A 25 A speed controller sits inside a slim motor nacelle and gets too little air through the nacelle's nose. This cover on the belly has to catch more, in hover from the propeller's wash and in cruise from the airstream, both of which come from the propeller's end.

Heights are from the rotor's axis; z is along it from the tilt shaft's axis, positive toward the propeller.

- The belly lies 28 mm high from z −48 to −23, and falls to 25.5 mm at z −68 and z 22. The nacelle is 46 mm wide.
- A vent 16 mm wide opens the belly from z −50 to −5.
- In the vent stands a lug, top at height 27.4 mm, z −27, with a pilot for a 2.2 mm screw whose head is 4.2 mm across.
- The propeller's hub begins at z 59.
- It must come off with one screw and fit left and right nacelles alike.

Four go on each aircraft, 4,000 a year.

At 4,000 a year a mould pays, and a cover that is symmetrical about its middle needs only one. I take PA6 with a 0.8 mm wall.

The cover is about 90 mm long and 34 mm wide, and rises to a height of 43 mm, 15 mm above the belly. Its front end is an open mouth about 8 mm high. Behind the mouth the roof steps up, and the step holds a second intake, about 17 × 7 mm, right over the vent. Because the step slopes, that slot can be cored straight along the mould's opening direction, without a slide.

The tail closes down on the nacelle, so the air has to go through the vent. The core carries the nacelle's own shape, and the rim seats on it. Where the wall would run out to a feather edge, I cut it back to a narrow land that fills and survives handling.

A post reaches down to the lug. Its 4.8 mm well sinks the screw's head onto a 1.2 mm floor.

The model, in CadQuery:

```python
"""Scoop. Z is the rotor's axis, toward the propeller; heights run along X."""

import cadquery as cq
import math

DRAFT = 0.6  # bosses, ribs and cores of the injection mouldings
SKIN_DRAFT = 1.5
FULLNESS = 2.6  # of the sections: 2 is an ellipse
NACELLE = [
    (-116, -10, 11, 6), (-93, -17.5, 19, 12), (-68, -24, 25.5, 17), (-48, -28, 28, 20.5), (-23, -31, 28, 23),
    (2, -30.5, 27, 23), (22, -28, 25.5, 22.5), (38, -25, 23, 21), (45, -22.5, 21, 19.5), (48, -20, 19, 17.5), (50, -16, 15.5, 14.5),
]
SHELL_WALL = 0.8
SCOOP_X = 8
SCOOP = [(-75, 12, 13), (-66, 15, 26), (-53, 17, 32), (-30, 18, 35), (-15, 18, 35), (-6, 17, 29), (17, 16, 27)]
SCOOP_RIM = [(23, -76), (21.6, -70), (19.9, -66), (19.9, -60), (21.3, -46), (22.2, -30), (22.2, -15), (23.2, -6), (22.9, 18)]  # x, z of a land in place of a feather edge
INTAKE_Z, INTAKE_W, INTAKE_L = -10.5, 18, 8  # the second intake, in the scoop's step
LUG_X = (22, 27.4)
LUG_Z = -27


def lean(depth, angle=DRAFT):
    """What a drafted wall loses over a depth."""
    return depth * math.tan(math.radians(angle))


def side_cut(outline, half=80):
    """An outline in X and Z, drawn right through the cover."""
    return cq.Workplane("XZ").polyline(outline).close().extrude(half, both=True)


def section(x, low, high, half, slope, side, mid):
    """A superellipse across X, from low to high and half to each side of 0, parted at mid; its flanks lean by slope, the draft."""
    centre, radius, edges = (low + high) / 2, (high - low) / 2, []
    for wide in (half - mid, -half - mid):
        lost = min(slope * abs(wide), 0.6 * radius)
        fine = []
        for k in range(401):
            t = k * math.pi / 400
            r = abs(math.sin(t)) ** (2 / FULLNESS) if 0 < k < 400 else 0
            across = math.copysign(abs(math.cos(t)) ** (2 / FULLNESS), math.cos(t))
            fine.append(cq.Vector(x, centre + (radius - lost * r) * across, mid + wide * r))
        run = [0]
        for a, b in zip(fine, fine[1:]):
            run.append(run[-1] + (b - a).Length)
        points = [fine[0]]
        for k in range(1, 12):
            s = run[-1] * k / 12
            i = sum(r <= s for r in run) - 1
            points.append(fine[i] + (fine[i + 1] - fine[i]) * ((s - run[i]) / (run[i + 1] - run[i])))
        points.append(fine[-1])
        ways = [cq.Vector(0, -lost, way * wide).normalized() * (run[-1] / 12) for way in (1, -1)]
        edges.append(cq.Edge.makeSpline(points, tangents=ways, parameters=list(range(13)), scale=False))
    if side:
        edges = [edges[side < 0], cq.Edge.makeLine(cq.Vector(x, low, mid), cq.Vector(x, high, mid))]
    return cq.Wire.assembleEdges(edges)


def even(rows, count):
    """Rows at even steps, on curves that pass through the given ones and never overshoot them."""
    steps = [math.hypot(b[0] - a[0], max(abs(v - u) for u, v in zip(a[1:], b[1:]))) for a, b in zip(rows, rows[1:])]
    rates = [[(v - u) / h for u, v in zip(a, b)] for a, b, h in zip(rows, rows[1:], steps)]
    slopes = [rates[0], *([2 * p * q / (p + q) if p * q > 0 else 0 for p, q in zip(a, b)] for a, b in zip(rates, rates[1:])), rates[-1]]
    out = []
    for i in range(count):
        s, k = i * sum(steps) / (count - 1), 0
        while k < len(steps) - 1 and s > steps[k]:
            s, k = s - steps[k], k + 1
        t, h = s / steps[k], steps[k]
        out.append([(1 + 2 * t) * (1 - t) ** 2 * a + t * (1 - t) ** 2 * h * p + t * t * (3 - 2 * t) * b + t * t * (t - 1) * h * q
                    for a, b, p, q in zip(rows[k], rows[k + 1], slopes[k], slopes[k + 1])])
    return out


def body(rows, at, count, wall=0, side=0):
    """A smooth solid through rows, or with wall the room inside it, which runs 1 past its ends. side: one half only."""
    rows = even(rows, count)
    near = [(rows[max(k - 1, 0)], rows[min(k + 1, count - 1)]) for k in range(count)]
    steep = [[math.hypot(1, (b[i] - a[i]) / (b[0] - a[0])) for i in (1, 2, 3)] for a, b in near]
    if wall:
        rows = [[x, low + wall * s[0], high - wall * s[1], half - wall * s[2]] for (x, low, high, half), s in zip(rows, steep)]
        rows[0][0] -= 1
        rows[-1][0] += 1
    mid = -side if wall else 0
    place = cq.Location(at)
    wires = [section(*row, lean(max(s[:2]), SKIN_DRAFT), side, mid).moved(place) for row, s in zip(rows, steep)]
    return cq.Workplane(obj=cq.Solid.makeLoft(wires))


def nacelle_skin():
    return body(NACELLE, cq.Plane.named("ZX"), 36)


def scoop_skin(wall=0):
    rows = [(z, -half, half, high) for z, half, high in SCOOP]
    return body(rows, cq.Plane(origin=(SCOOP_X, 0, 0), xDir=(0, 0, 1), normal=(1, 0, 0)), 24, wall, 1)


def under_rim():
    return side_cut([(-60, -160), (SCOOP_RIM[0][0], -160), *SCOOP_RIM, (SCOOP_RIM[-1][0], 90), (-60, 90)])


def scoop_post(start, diameter):
    """A drafted round from start outward, on the scoop's screw."""
    at = cq.Plane(origin=(start, 0, LUG_Z), xDir=(0, 0.6, 0.8), normal=(1, 0, 0))
    cone = cq.Solid.makeCone(diameter / 2, diameter / 2 + lean(20), 20)
    return cq.Workplane(obj=cone.moved(cq.Location(at)))


SCOOP_SEAT = LUG_X[1] + 1.2


def scoop_form():
    mouth = SCOOP[-1][0] - 0.5
    return (
        scoop_skin()
        .cut(side_cut([(0, mouth), (50, mouth - lean(50, 3)), (50, mouth + 5), (0, mouth + 5)]))
        .cut(under_rim())
        .cut(scoop_post(SCOOP_SEAT, 4.8))
    )


def scoop_hollow():
    """The duct, its second intake and the nacelle, less the post that stands on the lug."""
    intake = (
        cq.Workplane("YZ", origin=(LUG_X[1] + 4, 0, INTAKE_Z))
        .slot2D(INTAKE_W, INTAKE_L)
        .extrude(14, taper=3)
    )
    screw = (
        cq.Workplane("YZ", origin=(LUG_X[1] - 1, 0, LUG_Z))
        .circle(1.25)
        .extrude(SCOOP_SEAT - LUG_X[1] + 1)
    )
    return (
        scoop_skin(SHELL_WALL)
        .union(nacelle_skin())
        .union(intake)
        .cut(scoop_post(LUG_X[1], 4.8 + 2 * SHELL_WALL))
        .union(screw)
    )


result = scoop_form().cut(scoop_hollow())
```
